This casing encloses the second wheel of a two-stage suction blower, lets its air out sideways and divides the stages. Heights run from its seat on a plastic bracket toward the inlet. Angles run anticlockwise seen from the inlet, as the wheel turns.

The bracket's spigot is 142.09 mm across and 4.5 mm high, with six 6 mm wide pockets at the seat, the first at 0°. The wheel is 120 mm across and fills 14.5 to 24.1 mm; its neck, 43.6 mm in bore, ends at 25.6 mm. Keep 1 mm clear.

Eight fixed vanes stand at 27.4 mm, on 31 mm arcs centred 36 mm off-axis, the first centre at 0°. Each has 0.8 x 3 mm tabs at 46.3°, 97.8° and 123.6° round its arc from the outward radius. The inlet cover, 142.0 mm in bore, ends at 17.5 mm.

Pass 45 l/s of sometimes dusty air within 165 mm diameter. Blocked, the stages differ by 12 kPa. We build 200,000 yearly, without welding or hand fitting.

At 200,000 a year a round, thin casing suits press tools, so this is a cup drawn from 0.8 mm galvanised steel. Its outside corner radius is 3.2 mm, four sheet thicknesses.

The 142.0 mm bore presses 0.09 mm tight on the spigot. Above 17.5 mm the wall steps in to 142.09 mm, so the cover presses on equally tight. Six staked dents at each joint hold a cup that is drawn slack, without welding.

The air leaves swirling, so 45 louvres face the way it turns. They open between the spigot's end and the step, and stand out only 3.2 mm, which makes 150 mm across. Each mouth is about 16.7 mm², 750 mm² in all, so 45 l/s leaves at 0.045 / 0.00075 = 60 m/s.

The floor's 40 mm eye has a lip that dips 1.8 mm into the wheel's neck, 1 mm clear all round, to cut the leak back to the eye. Twenty-four slots of 0.9 x 3.1 mm take the vane tabs with 0.1 mm play.

CAD program (build123d, mm):

```python
"""Louvred cup."""

from build123d import *

SHEET = 0.8  # thickness of cups, discs, vanes and straps
STACK = 37
RIM = 20.5
NOTCHES = 6
SHELL_R, CUP_CORNER, SEAM = 71.8, 3.2, 75
SHELL_TIGHT = 0.09  # cup on bracket, and cover on cup
STAKE_W, STAKE_LONG, STAKE_DEEP = 3, 1.5, 0.7  # six round each rim, which hold a cup that is drawn slack
LOUVRES, LOUVRE_AT, LOUVRE_Z, LOUVRE_HIGH, LOUVRE_R, LOUVRE_LONG = 45, 70, 9.3, 3.2, 5.4, 8.4
LOUVRE_THINS = 0.65  # what stretching leaves of the sheet's thickness
EYE, LIP, LIP_BEND = 40, 2.8, 1.8  # each stage's inlet is a bell mouth that dips into the impeller's neck
IMPELLER_Z = 72.5
EYE_NECK, EYE_GAP = 2, 1  # the neck runs this near to both lip and floor
TAB, TAB_PLAY = 3, 0.1
IMPELLER = dict(count=6, rim=60, centre=26, radius=42, start=28, span=91, high=7, tabs=(0.1, 0.41, 0.69, 0.94))
RETURN = dict(count=8, rim=64.5, centre=36, radius=31, start=42, span=103, high=9.5, tabs=(0.14, 0.39, 0.89))
CUP_Z, NECK_R = STACK + RIM, SHELL_R - SHEET + SHELL_TIGHT / 2
CUP_FLOOR = IMPELLER_Z + IMPELLER["high"] + 3 * SHEET + EYE_NECK + EYE_GAP
AXIS_HEIGHT = SHELL_R + LOUVRE_HIGH


def rounded_line(corners, close):
    """A line through corners (x, y) or (x, y, radius)."""
    wire = Wire.make_polygon([c[:2] for c in corners], close=close)
    with BuildLine() as line:
        add(wire)
        for x, y, radius in (c for c in corners if len(c) == 3):
            fillet(line.vertices().sort_by_distance((x, y))[0], radius)
    return line.wire()


def outline(corners):
    face = Face(rounded_line(corners, True))
    return face if face.normal_at().Z > 0 else Face(rounded_line(corners[::-1], True))


def turned(corners):
    """An outline (r, z) revolved about Z."""
    with BuildPart() as body:
        with BuildSketch(Plane.XZ):
            add(outline(corners))
        revolve(axis=Axis.Z)
    return body.part


def tab_places(vane):
    """Where a vane's tabs stand, about the centre of its arc."""
    return [Rot(Z=180 - vane["start"] - f * vane["span"]) * Pos(vane["radius"], 0) for f in vane["tabs"]]


def vane_places(vane):
    return PolarLocations(vane["centre"], vane["count"]).local_locations


def slot_places(vane):
    return [place * tab for place in vane_places(vane) for tab in tab_places(vane)]


def bell_mouth(floor, inset):
    """The dish in the middle of a cup's floor, whose bottom is punched out to leave the lip."""
    return [(EYE / 2 + inset, floor, LIP_BEND - inset), (EYE / 2 + inset, floor - LIP), (0, floor - LIP)]


def cup_form(inset):
    """The louvred cup's outside (inset 0) or inside (inset SHEET): stepped down where the cover goes on."""
    r, deep, step = SHELL_R - inset, CUP_FLOOR - CUP_Z - inset, SEAM - CUP_Z - inset / 5
    neck = NECK_R - inset
    return turned([(0, 0), (r, 0), (r, step - 2), (neck, step), (neck, deep, CUP_CORNER - inset), *bell_mouth(deep, inset)])


def louvre_hoods(inset):
    """Half domes round the cup, their mouths facing the way that the air swirls."""
    with BuildPart() as hood:
        with BuildSketch():
            Ellipse(LOUVRE_R - inset, LOUVRE_LONG - inset)
            Rectangle(LOUVRE_R, LOUVRE_LONG, align=Align.MAX, mode=Mode.INTERSECT)
        revolve(axis=Axis.Y)
    return [Pos(Z=LOUVRE_Z) * place * hood.part for place in PolarLocations(AXIS_HEIGHT - LOUVRE_R, LOUVRES, LOUVRE_AT).local_locations]


def stakes(radius, z, inset):
    """The dents that the staking punches leave in a wall's outside (inset 0) or inside."""
    r = radius - inset
    with BuildPart() as dent:
        with BuildSketch(Plane.XZ):
            add(outline([(r - STAKE_DEEP, z), (r + STAKE_DEEP, z + 2 * STAKE_LONG), (r + STAKE_DEEP, z - 1), (r - STAKE_DEEP, z - 0.1 - inset / 2)]))
        extrude(amount=(STAKE_W + inset) / 2, both=True)
    return [place * dent.part for place in PolarLocations(0, NOTCHES).local_locations]


drawn_only = False

with BuildPart() as cup:
    for inset, mode in ((0, Mode.ADD), (SHEET, Mode.SUBTRACT)):
        wall = Rot(Z=LOUVRE_AT + 0.3) * cup_form(inset)
        if drawn_only:
            add(wall, mode=mode)
        else:
            add(wall - stakes(SHELL_R, 0, inset) - stakes(NECK_R, SEAM - CUP_Z, inset), mode=mode)
            add(louvre_hoods(inset * LOUVRE_THINS), mode=mode)
    Hole(EYE / 2)
    with BuildSketch(Plane.XY.offset(CUP_FLOOR - CUP_Z)):
        with Locations(*slot_places(RETURN)):
            Rectangle(SHEET + TAB_PLAY, TAB + TAB_PLAY)
    extrude(amount=-SHEET, mode=Mode.SUBTRACT)

result = cup.part
```
